Behind the folder's lower beam a long drive tube turns inside a fixed guard tube, the tunnel. Design the stay that holds the tunnel to the beam. Three a machine, 180 a year.

Datum is the tunnel's axis, which is level. The beam's rear face is flat and upright, 160 mm in front of the axis, and free from 84 mm below it to 141 mm above it.

The tunnel is a steel tube of 127 mm outside diameter and 2.9 mm wall, 3070 mm long, weighing 27 kg. The stays stand 242, 1492 and 2742 mm from its left end. The drive tube inside is 114 mm thick, which leaves only 3.6 mm all round, so the stays must set the tunnel's position as well as carry it.

With 3.6 mm between a turning tube and its guard, position matters more than strength. Each stay is therefore a flat plate with a seat cut to the tunnel's own radius, 63.5 mm. Its distance from the foot fixes the axis 160 mm from the beam, with nothing to adjust. The height it does not fix, as the foot can slide on the flat face: a jig must hold all three stays while they are welded on, the foot's lower edge 60 mm below the drive tube's axis, which is 24 mm above the lower end of the free face.

The seat embraces about 84° of the tube. That gives a weld some 93 mm long on each side of the plate, yet leaves the seat open to the rear, so the tunnel is simply laid in after the stays are on the beam.

The foot is 120 mm high and fits on the beam's free face; from there the plate tapers toward the tube, as the bending moment does. Even with all 27 kg on one stay, the foot sees only 27 x 9.81 x 160 / (10 x 120² / 6) = 1.8 MPa, so 10 mm of S235 is plenty.

Laser cutting gives seat and outline in one operation, accurate enough to weld without machining.

The part in build123d (millimetres):

```python
"""Tunnel stay."""

from build123d import *

RIGHT = (1, 0, 0)
REAR = (0, 1, 0)
CUT = Mode.SUBTRACT
STANDING = (Align.CENTER, Align.CENTER, Align.MIN)
BOX_REAR = 290
FOLD_SHAFT_Y = 450
TUNNEL_D = 127
STAY_T = 10
STAY_H = 60


def facing(at, way, across=None):
    """The place whose z points along way, and whose x points across."""
    way, across = Vector(way).normalized(), Vector(across or (REAR if abs(way[0]) == 1 else RIGHT))
    return Location(Plane(at, across - way * across.dot(way), way))


def pegs(points, way, d, length, mode=Mode.ADD):
    with Locations(*[facing(p, way) for p in points]):
        Cylinder(d / 2, length, align=STANDING, mode=mode)


def holes(points, way, d, depth):
    pegs(points, way, d, depth, CUT)


def outline(corners):
    """A closed outline through (u, v) or (u, v, corner radius)."""
    points = [c[:2] for c in corners]
    if sum(a[0] * b[1] - a[1] * b[0] for a, b in zip(points, points[1:] + points[:1])) < 0:
        points.reverse()
    with BuildSketch() as sketch:
        Polygon(*points, align=None)
        for corner in corners:
            if len(corner) == 3:
                fillet(sketch.vertices().sort_by_distance((*corner[:2], 0))[0], corner[2])
    return sketch.sketch


def along_x(section, x0, x1, mode=Mode.ADD):
    """A section in (y, z)."""
    extrude(Plane.YZ.offset(x0) * section, x1 - x0, dir=RIGHT, mode=mode)


foot = BOX_REAR - FOLD_SHAFT_Y
with BuildPart() as part:
    along_x(outline([(foot, -STAY_H), (-18, -STAY_H / 2 - 8), (-18, STAY_H / 2 + 8), (foot, STAY_H)]), -STAY_T / 2, STAY_T / 2)
    holes([(-STAY_T / 2, 0, 0)], RIGHT, TUNNEL_D, STAY_T)

result = part.part
```
